The head of a driverless pallet carrier needs a floor that ties two forks together and carries a 14 kg battery and electrical units; 300 a year. With x forward and y from the middle, it is welded on 10 mm rails at y = ±116 and ±294 and to a back wall at x = 26, whose flanges stand at y = ±317 with 8 mm inside bends. A skirt's inner face lies 7 mm inside the head's outline: 650 wide, chamfered from x = 222 to a 340 wide front at x = 285. A 66 mm scanner head, slid in from the front, passes through at (237, 0). Screws: M6 (115, ±182); M5 (226, ±83), (226, ±185); M4 (162, -279), (162, -191), (132, 207), (198, 207), (152, 231), (152, 285); M3 (217.4, ±288.6), (239.2, ±234.8). Lined cable holes: 44 x 52 at (98, ±259), 20 x 54 at (228, ±123), 18 x 18 at (214, ±58).

This is a flat plate with many holes, so it is laser-cut from S235, which welds readily to the rails. I make it 6 mm thick: the M6 screws of the battery strap then have one diameter of thread in the plate itself, and no nuts are needed underneath. The sixteen threads are drilled and tapped after welding, when heat can no longer pull them out of place; the 2.5 mm core holes for M3 would in any case be too narrow to laser-cut in 6 mm plate. The M3 threads at (217.4, ±288.6) reach 1.1 mm over the rails, which a tap run right through would strike, so they are drilled only 5 mm deep, where the drill's point still ends inside the plate, and threaded with a bottoming tap. That leaves about 4 mm of full thread for screws that enter 3.4 mm.

The edge follows the head's outline 8.5 mm inside it, which leaves 1.5 mm to the skirt and 0.5 mm to each of the back wall's flanges. At 8 mm the plate would be 634 mm wide, and so is the room between the flanges, so a wall bent slightly narrow would keep it out. At 633 mm it goes in, and the weld bridges the gap. The rear corners are cut off by 9 mm to clear the back wall's inside bends.

The scanner's opening is a slot, not a hole, because the scanner comes in from the front. It is 80 mm wide and ends 3 mm behind the scanner's head. The cable openings have 8 mm corner radii to suit their liners.

CAD program (build123d, mm):

```python
"""Deck."""

import math
from functools import cache
from build123d import *

SIDES = (-1, 1)
HEAD_HALF, FRONT_X, FRONT_HALF, CORNER_X, CORNER_R = 325, 285, 170, 222, 30
SHELL_T = 2
CHAMFER_ANGLE = math.degrees(math.atan2(FRONT_X - CORNER_X, HEAD_HALF - FRONT_HALF))
LAMP_MID = 61
LAMP_PITCH = 58
LAMP_INSET = 18
WALL_X = 20
WALL_T = 6
WALL_R = 8
WALL_FACE = WALL_X + WALL_T
DECK_T, DECK_INSET = 6, SHELL_T + WALL_T + 0.5  # the 0.5 lets the plate in between the back wall's flanges
LOOM_HOLE, SENSOR_HOLE, CHARGE_HOLE = (98, 259, 44, 52), (228, 123, 20, 54), (214, 58, 18, 18)  # x, y, length, width
BATTERY_X = 115
STRAP_SCREW_Y = 182
BULKHEAD_SCREWS = [(226, e * y) for y in (83, 185) for e in SIDES]
CONVERTER_AT, FUSE_AT, CONTACTOR_AT = (162, -235), (165, 207), (152, 258)
CONVERTER_PITCH = 88
FUSE_PITCH = 66
CONTACTOR_PITCH = 54
SCANNER_X = 237
SCANNER_W = 80
SCANNER_HEAD = 66


def shifted(points, at):
    return [(at[0] + x, at[1] + y) for x, y in points]


def symmetric(points):
    """Half an outline, completed about the x axis."""
    return [*points, *[(x, -y) for x, y in reversed(points)]]


def rod(d, z0, z1, points=((0, 0),), plane=Plane.XY, mode=Mode.ADD):
    with Locations(plane), Locations(*[(x, y, (z0 + z1) / 2) for x, y in points]):
        Cylinder(d / 2, abs(z1 - z0), mode=mode)


def bore(d, z0, z1, points=((0, 0),), plane=Plane.XY):
    rod(d, z0, z1, points, plane, Mode.SUBTRACT)


def drilled(d, depth, points=((0, 0),), plane=Plane.XY):
    """Blind holes down from the plane, with the drill's point."""
    bore(d, 0, -depth, points, plane)
    with Locations(plane), Locations(*[(x, y, -depth) for x, y in points]):
        Cone(0, d / 2, 0.3 * d, align=(Align.CENTER, Align.CENTER, Align.MAX), mode=Mode.SUBTRACT)


def head_corners(inset, back):
    """The head's outline in plan, so far inside the shell's face, from the right rear to the left rear."""
    side = (CORNER_X - inset * math.tan(math.radians(45 - CHAMFER_ANGLE / 2)), inset - HEAD_HALF)
    front = (FRONT_X - inset, inset * math.tan(math.radians(CHAMFER_ANGLE / 2)) - FRONT_HALF)
    return symmetric([(back, inset - HEAD_HALF), side, front])


def head_plan(inset, back):
    with BuildSketch() as plan:
        Polygon(*head_corners(inset, back), align=None)
        fillet([v for v in plan.vertices() if v.X > back + 1], CORNER_R - inset)
    return plan.sketch


def on_chamfer(side, along, inset, z=0):
    """A place on the head's chamfer, so far along from the side corner; its y points inward."""
    return Pos(CORNER_X, side * HEAD_HALF, z) * Rot(0, 0, 90 + side * CHAMFER_ANGLE) * Pos(-side * along, inset)


LAMP_SCREWS = [(s, LAMP_MID + e * LAMP_PITCH / 2) for s in SIDES for e in SIDES]
CONVERTER_SCREWS = shifted([(0, e * CONVERTER_PITCH / 2) for e in SIDES], CONVERTER_AT)
FUSE_SCREWS = shifted([(e * FUSE_PITCH / 2, 0) for e in SIDES], FUSE_AT)
CONTACTOR_SCREWS = shifted([(0, e * CONTACTOR_PITCH / 2) for e in SIDES], CONTACTOR_AT)


@cache
def make_deck():
    with BuildPart() as deck:
        extrude(head_plan(DECK_INSET, WALL_FACE), DECK_T, dir=(0, 0, 1))
        chamfer(deck.edges().filter_by(Axis.Z).group_by(Axis.X)[0], WALL_R + 1)
        with BuildSketch():
            for x, y, length, width in (LOOM_HOLE, SENSOR_HOLE, CHARGE_HOLE):
                with Locations((x, y), (x, -y)):
                    RectangleRounded(length, width, 8)
            with Locations((FRONT_X, 0)):
                RectangleRounded(2 * (FRONT_X - SCANNER_X) + SCANNER_HEAD + 6, SCANNER_W, 4)
        extrude(amount=DECK_T, mode=Mode.SUBTRACT)
        bore(6, 0, DECK_T, [(BATTERY_X, e * STRAP_SCREW_Y) for e in SIDES])
        bore(5, 0, DECK_T, BULKHEAD_SCREWS)
        bore(4, 0, DECK_T, CONVERTER_SCREWS + FUSE_SCREWS + CONTACTOR_SCREWS)
        lamp_holes = [tuple(on_chamfer(s, along, LAMP_INSET).position)[:2] for s, along in LAMP_SCREWS]
        bore(3, 0, DECK_T, lamp_holes[1::2])
        drilled(2.5, 5, lamp_holes[::2], Plane.XY.offset(DECK_T))  # these stand partly over the rails
        bore(3, DECK_T - 4, DECK_T, lamp_holes[::2])  # their threads, cut with a bottoming tap
    return deck.part


result = make_deck()
```
